On the right of a toy car's turning front, a small plate must tie the nose to the wheel carrier.

Datum is the front hole of the carrier. A second carrier hole lies 10 mm behind it. The nose has two holes straight above the datum, at 13.4 and 23.2 mm. All four take ribbed pins for 5 mm holes, 4.8 mm long, with 1.5 mm collars. The faces of carrier and nose are flush, so the plate lies flat against four collars.

A steering arm passes through the same space. Its front edge is 5 mm behind the datum and its underside 4.9 mm above it; it moves with the plate. Below, a gear turns up to 9 mm under the datum. Outward there are 10 mm free.

Children will pick up the whole car, 3 N, by its nose, up to 30 mm ahead of the datum. The rear axle is up to 200 mm behind the datum. We make 100,000 a year.

The four holes and the steering arm settle the outline: an L, with the arm in its corner. The foot covers the two carrier holes and ends 4.6 mm above them, 0.3 mm under the arm. The upright part is about 9 mm wide, and its rear edge stays 0.4 mm ahead of the arm. Since the arm moves with the plate, small gaps are enough.

It is a flat plate, 5 mm thick, so that the 4.8 mm pins stay just below its face. Injection moulded in ABS, it is hollow behind, with a 1.4 mm skin, 1.3 mm walls and a boss at each hole. A two-part mould without slides makes it.

A hand that holds the car level by the nose bends the plate with the car's weight, which acts ahead of the rear axle: less than 3 N x 200 mm = 600 N mm. The hollow upright part has a section modulus of about 50 mm³, so it bears less than 12 MPa, little for ABS, which yields near 40 MPa.

The foot reaches 4.6 mm below the datum, clear of the gear. The outer face has a shallow field for the part number.

The model, in CadQuery:

```python
"""Upright right.

It is drawn with x to the rear from the steering axis, y up from the ground, and w out from the car's middle plane.
The result has the datum hole at the origin, y up, its inner face at z = 0 and its outer face at z = -5.
"""

import math
import cadquery as cq

HOLE = 5
PLATE = 5
WALL = 1.3
SKIN = 1.4
BOSS_D = 7.6
DRAFT = 1
CORE_DRAFT = 0.6
LEAD_IN = 0.3
COLLAR = 1.5
PANEL_LINE = 0.3
BEAM_Z = 47.3
KNUCKLE_PINS, NOSE_PINS = [(-7, BEAM_Z), (3, BEAM_Z)], [(-7, 70.5), (-7, 60.7)]
KNUCKLE_W = 31.5
UPRIGHT_W = KNUCKLE_W + COLLAR


def pad(inset, z0, z1):
    """Extrudes the upright's outline, drawn in by the inset, from z0 to z1, narrowing by the draft."""
    (x0, y0), (x1, _) = KNUCKLE_PINS
    r, nose = 4.6 - inset, 1.8 - inset
    post = (
        cq.Workplane("XY", origin=(0, 0, z0))
        .moveTo(x0 + r, y0 - r)
        .lineTo(x0 + r, 73.4)
        .tangentArcPoint((-4.2, 73.4 + nose), relative=False)
        .lineTo(-9.8, 73.4 + nose)
        .tangentArcPoint((x0 - r, 73.4), relative=False)
        .lineTo(x0 - r, y0)
        .tangentArcPoint((x0, y0 - r), relative=False)
        .close()
        .extrude(z1 - z0, taper=DRAFT)
    )
    foot = (
        cq.Workplane("XY", origin=(0, 0, z0))
        .moveTo(x0 + r / 2, y0 - r)
        .lineTo(x1, y0 - r)
        .tangentArcPoint((x1, y0 + r), relative=False)
        .lineTo(x0 + r / 2, y0 + r)
        .close()
        .extrude(z1 - z0, taper=DRAFT)
    )
    return post.union(foot)


holes = [*KNUCKLE_PINS, *NOSE_PINS]
low, high = UPRIGHT_W, UPRIGHT_W + PLATE

# pockets behind the skin, between the bosses
bosses = (
    cq.Workplane("XY", origin=(0, 0, low - 0.2))
    .pushPoints(holes)
    .circle((BOSS_D - 0.3) / 2)
    .extrude(PLATE + 0.2, taper=-CORE_DRAFT)
)
pockets = pad(WALL, low - 0.1, high - SKIN).cut(bosses)
part = pad(0, low, high)
for cell in pockets.solids().vals():
    if cell.Volume() > 6:
        part = part.cut(cq.Workplane(obj=cell))

part = part.faces(">Z").edges().chamfer(0.3)

# pin holes right through, with a lead-in at both ends
r = HOLE / 2
bore = (
    cq.Workplane("XZ")
    .polyline([
        (0, low),
        (r + LEAD_IN, low),
        (r, low + LEAD_IN),
        (r, high - LEAD_IN),
        (r + LEAD_IN, high),
        (0, high),
    ])
    .close()
    .revolve(360, (0, 0, 0), (0, 1, 0))
)
for x, y in holes:
    part = part.cut(bore.translate((x, y, 0)))

# field for the part number
field = (
    cq.Workplane("XY", origin=(NOSE_PINS[0][0], (52.3 + 56.8) / 2, high))
    .rect(6, 56.8 - 52.3)
    .extrude(-PANEL_LINE, taper=DRAFT)
)
part = part.cut(field)

at = KNUCKLE_PINS[0]
result = part.translate((-at[0], -at[1], -UPRIGHT_W)).mirror("XY")
```
